This part closes the top of a power module, over soft gel and live wires. It is never opened again. Heights are from the module's underside, plan sizes from its centre.

- Housing: a seat at 11 mm runs all round, and the wall round it ends at 15.5 mm. The opening reaches x = ±59.05 and y = ±29.2, and steps in round the four corner screws and board bosses.
- 35 pins, 1.15 x 0.8 mm, stand on the opening's edge and rise past the lid.
- Gel surface at 8.5 mm; it swells by up to 0.6 mm when hot.
- A control board lies at 17 mm.
- Load: a finger's push during assembly.
- V-0 plastic; 200,000 a year, fitted by machine straight from above.

The gel needs air to swell into, so the tray's underside stops at 9.5 mm, 1.0 mm above it. The rim lies on the seat all round, with 0.3 mm of play to the wall, and is glued there except at the corners, where the air can breathe; catches would gain nothing on a lid that is never opened.

PBT-GF30 V0 is injection moulded through a gate in the middle of the hidden face. The floor is 1.5 mm thick, and so is the step between floor and rim, which keeps cooling even across them; the upright rim is thicker, 1.7 mm along the long sides and 2.25 mm at the ends, and sets last. A disc 34 mm across and 0.3 mm high thickens the floor to 1.8 mm and helps the melt spread, though the well in its middle, 12 mm across, leaves a ring of only 1.3 mm close round the gate.

Each pin gets a notch open at the edge, about 0.3 mm clear on the other three sides. The lid can therefore drop straight down without threading 35 holes. Sides lean 0.6° for release, and the top ends at 15.5 mm, level with the wall and 1.5 mm below the board. A small pip marks one corner.

CAD program (CadQuery, mm):

```python
"""Lid. A stepped tray; its rim lies on the frame's seat all round."""

from math import radians, tan
import cadquery as cq

WIDTH = 62
PITCH, ROW_X, ROW_Y = 3.81, 59.05, 29.2
NEAR = [pair + k for pair in range(-10, 11, 4) for k in (-0.5, 0.5)]
FAR = [-8, -7, -6, -2, -1, 0, 4, 5, 6, 10, 11]
END = [-3.5, -2.5, -1.5, 1.5, 2.5, 3.5]
PIN_W = 1.15
PIN_T = 0.8
DRAFT = 0.6
WALL = 1.4
ROOT_R = 0.4
PLAY = 0.3
RIM_Z = 15.5
POCKET_X, POCKET_Y, POCKET_R = 49.5, 19.5, 5
SEAT_Z = 11
LID_T, FLOOR_Z, STEP_Z, STEP_W, STEP_SLOPE = 1.5, 11, 12.5, 1.6, 25
TRAY_X, TRAY_Y, TRAY_WALL, BLOCK_X, BLOCK_Y, BLOCK_WALL = 56.5, 27.2, 3.4, 42, 23, 2.2
LENS_D, LENS_H, LENS_BLEND, WELL_D, WELL_DEEP, BUTTON_D = 34, 0.3, 1, 12, 0.5, 6.5
PIP_AT, PIP_D, PIP_H = (39, -19), 2.4, 0.4
OVER = 1  # cutters run this far past the top


def corners(x, y, z):
    """Four places at height z, mirrored about both axes."""
    return cq.Workplane("XY", origin=(0, 0, z)).rarray(2 * x, 2 * y, 2, 2)


def prism(outline, low, high, lean):
    """A block out to x, y from height low to high that keeps a wall's distance from the screw pockets,
    and stays out of the bosses' corners; its sides lean outward by so many degrees."""
    x, y, wall, block = outline
    grow = (high - low) * tan(radians(lean))
    deep = high - low + OVER

    def slab(plane, reach):
        return (
            cq.Workplane(plane)
            .polyline([(-reach, low), (reach, low), (reach + grow, high), (-reach - grow, high)])
            .close()
            .extrude(2 * WIDTH, both=True)
        )

    pocket = cq.Sketch().rect(WIDTH + 2 * wall, WIDTH + 2 * wall).vertices().fillet(POCKET_R + wall)
    pockets = (
        corners(POCKET_X + WIDTH / 2, POCKET_Y + WIDTH / 2, low)
        .placeSketch(pocket)
        .extrude(deep, taper=lean)
    )
    bosses = (
        corners(block[0] + WIDTH / 2, block[1] + WIDTH / 2, low)
        .rect(WIDTH, WIDTH)
        .extrude(deep, taper=lean)
    )
    return slab("XZ", x).intersect(slab("YZ", y)).cut(pockets).cut(bosses)


def inside_pins(reach, wall):
    """The plan that lies so far inside the rows of pins, with square corners round the bosses."""
    out = BLOCK_WALL + PLAY + WALL - wall
    return ROW_X - reach, ROW_Y - reach, wall, (BLOCK_X + out, BLOCK_Y + out)


def tray(inset):
    return TRAY_X - inset, TRAY_Y - inset, TRAY_WALL + inset, (BLOCK_X - inset, BLOCK_Y - inset)


def cone(d1, d2, height, x, y, z):
    """An upright cone that stands on the point x, y, z."""
    return cq.Workplane(obj=cq.Solid.makeCone(d1 / 2, d2 / 2, height, cq.Vector(x, y, z)))


run = (STEP_Z - FLOOR_Z) * tan(radians(STEP_SLOPE))
recess = prism(tray(0), STEP_Z, RIM_Z, DRAFT).faces("<Z").edges().fillet(ROOT_R)
lid = (
    prism(inside_pins(PLAY, WALL + PLAY), SEAT_Z, RIM_Z, DRAFT)
    .union(prism(tray(2 * run), FLOOR_Z - LID_T, SEAT_Z, STEP_SLOPE))
    .cut(recess)
    .cut(prism(tray(STEP_W + run), FLOOR_Z, STEP_Z, STEP_SLOPE))
)

# A notch for each pin
notch_w, notch_t = PIN_W + 2 * PLAY, PIN_T + 2 * PLAY
seat = cq.Workplane("XY", origin=(0, 0, SEAT_Z))
long_rows = (
    seat.pushPoints([(k * PITCH, -ROW_Y) for k in NEAR] + [(k * PITCH, ROW_Y) for k in FAR])
    .rect(notch_w, notch_t)
    .extrude(RIM_Z - SEAT_Z + OVER, taper=DRAFT)
)
end_rows = (
    seat.pushPoints([(side * ROW_X, k * PITCH) for side in (-1, 1) for k in END])
    .rect(notch_t, notch_w)
    .extrude(RIM_Z - SEAT_Z + OVER, taper=DRAFT)
)
lid = lid.cut(long_rows).cut(end_rows)

# Flow lens, well and button over the central gate, and a pip near one corner
well_z = FLOOR_Z + LENS_H - WELL_DEEP
well = cq.Workplane("XY", origin=(0, 0, well_z)).circle(WELL_D / 2).extrude(WELL_DEEP)
lid = (
    lid.union(cone(LENS_D, LENS_D - 2 * LENS_BLEND, LENS_H, 0, 0, FLOOR_Z))
    .cut(well)
    .union(cone(BUTTON_D, BUTTON_D / 2, WELL_DEEP, 0, 0, well_z))
    .union(cone(PIP_D, PIP_D - 2 * PIP_H, PIP_H, *PIP_AT, FLOOR_Z))
)

result = lid
```
